The driver of our belt axis is an aluminium channel, open at both ends. Close each end, and lay the cover strip back into its recess there. Zero is the driver's end face, at the height of its foot.

The channel is 17.4 mm wide at the foot, 16.4 at the top and 15.6 high, with an inner slot 8.7 wide and 14 high. Its foot has two 2 mm holes, 3.5 deep, at ±6.5, 3.5 in from the end. Sliding bars begin 7.2 in. The rail's top lies 1.4 below the foot and must not be touched. The strip, 8 mm wide, lies in an 8.8 mm recess with its upper face 1.75 below the foot. A felt pad of 7.4 x 3.4 x 2 mm, centred 2.3 in, has to be held against it. There is no room for screws. We fit 2,000 a year, and they see dust and constant rubbing.

Because it rubs on steel strip, the cap is acetal. A 1.2 mm plate with the driver's outline closes the end. From its foot a base 1.1 mm thick runs 7 mm in under the driver, stopping short of the sliding bars and 0.3 mm above the rail.

Two pegs of 2.1 mm press into the 2 mm holes. Once the driver is mounted, the rail just below keeps them from dropping out.

At the base's inner end a shoe 7 mm wide reaches 0.4 mm lower, into the recess. It stops 0.25 mm above the strip's resting place, so it pushes down only a strip that stands up. The felt sits in a pocket 0.4 mm smaller each way, whose roof is 1.5 mm above the strip, so the 2 mm felt stays put and presses on the strip. An 8.4 mm wide bridge in the driver's slot thickens the base above the pocket.

The part in CadQuery (millimetres):

```python
"""Driver end cap. The plate closes the driver's end at y = 0; the base lies under its foot, z = 0, and lays the strip down again."""

import math
import cadquery as cq

DECK_Z = 39.5  # the cover strip lies at this height from end to end
BORE_Z = 27
LEAD = 0.3  # chamfer at a peg's tip
CAP_DRAFT = 1
STRIP_T = 0.15
PROFILE_H = 40
DECK_H, TOP_H = DECK_Z - BORE_Z, PROFILE_H - BORE_Z
BAR_T, BAR_SHIM_T = 1.2, 0.2  # the shim is chosen from 0 to 0.4, in steps of 0.05, so that the driver lifts 0.05 to 0.2 off the profile
FOOT_H = TOP_H + BAR_T + BAR_SHIM_T
DRIVER_H = 15.6
DRIVER_FOOT_W = 17.4
DRIVER_TOP_W = 16.4
DRIVER_R = 0.6
PEG_D = 2
PEG_FIT = 0.1
PEG_L = 3
PEG_X = 6.5
BAR_OUT = 8.8
END_T, END_BASE_L, END_BASE_T, END_PEG_Y = 1.2, 7, 1.1, 3.5  # the base stays clear of the profile, so that the sliding bars carry
END_BRIDGE_W, END_BRIDGE_T, SHOE_L, SHOE_DROP = 8.4, 0.9, 2.2, 0.4
WIPER_W, WIPER_L, WIPER_T, WIPER_Y = 7.4, 3.4, 2, 2.3
WIPER_GRIP, WIPER_SQUEEZE = 0.4, 0.5  # the felt is this much wider and thicker than its room


def symmetric(half):
    """An outline from its right half, given from the bottom up."""
    return [*half, *[(-u, v) for u, v in reversed(half)]]


def driver_plate():
    """The driver's outline, from its foot, as thick as the end plate."""
    return (
        cq.Workplane("XZ")
        .polyline(symmetric([(DRIVER_FOOT_W / 2, 0), (DRIVER_TOP_W / 2, DRIVER_H)]))
        .close()
        .extrude(-END_T)
        .edges("|Y and >Z")
        .fillet(DRIVER_R)
    )


def pegs():
    return (
        cq.Workplane("XY")
        .pushPoints([(PEG_X, -END_PEG_Y), (-PEG_X, -END_PEG_Y)])
        .circle((PEG_D + PEG_FIT) / 2)
        .extrude(PEG_L)
        .faces(">Z")
        .edges()
        .chamfer(LEAD)
    )


def wiper_pocket():
    return cq.Workplane("XY", origin=(0, -WIPER_Y, DECK_H + STRIP_T - FOOT_H)).box(
        WIPER_W - WIPER_GRIP, WIPER_L - WIPER_GRIP, WIPER_T - WIPER_SQUEEZE, centered=(True, True, False)
    )


lean = math.tan(math.radians(CAP_DRAFT / 2)) * DRIVER_H
shoe, sole = -END_BASE_L, -END_BASE_T

drafted = (
    cq.Workplane("YZ")
    .polyline([(0, 0), (END_T, 0), (END_T - lean, DRIVER_H), (lean, DRIVER_H)])
    .close()
    .extrude(DRIVER_FOOT_W, both=True)
)
base = cq.Workplane("XY", origin=(0, -END_BASE_L, -END_BASE_T)).box(
    2 * BAR_OUT, END_BASE_L + END_T, END_BASE_T, centered=(True, False, False)
)
bridge = cq.Workplane("XY", origin=(0, -END_BASE_L, 0)).box(
    END_BRIDGE_W, END_BASE_L + END_T / 2, END_BRIDGE_T, centered=(True, False, False)
)
runner = (
    cq.Workplane("YZ")
    .polyline([
        (shoe, sole),
        (shoe + SHOE_L / 3, sole - SHOE_DROP),
        (shoe + 2 * SHOE_L / 3, sole - SHOE_DROP),
        (shoe + SHOE_L, sole),
    ])
    .close()
    .extrude((WIPER_W - WIPER_GRIP) / 2, both=True)
)

result = (
    driver_plate()
    .intersect(drafted)
    .union(base)
    .union(bridge)
    .union(runner)
    .cut(wiper_pocket())
    .union(pegs())
)
```
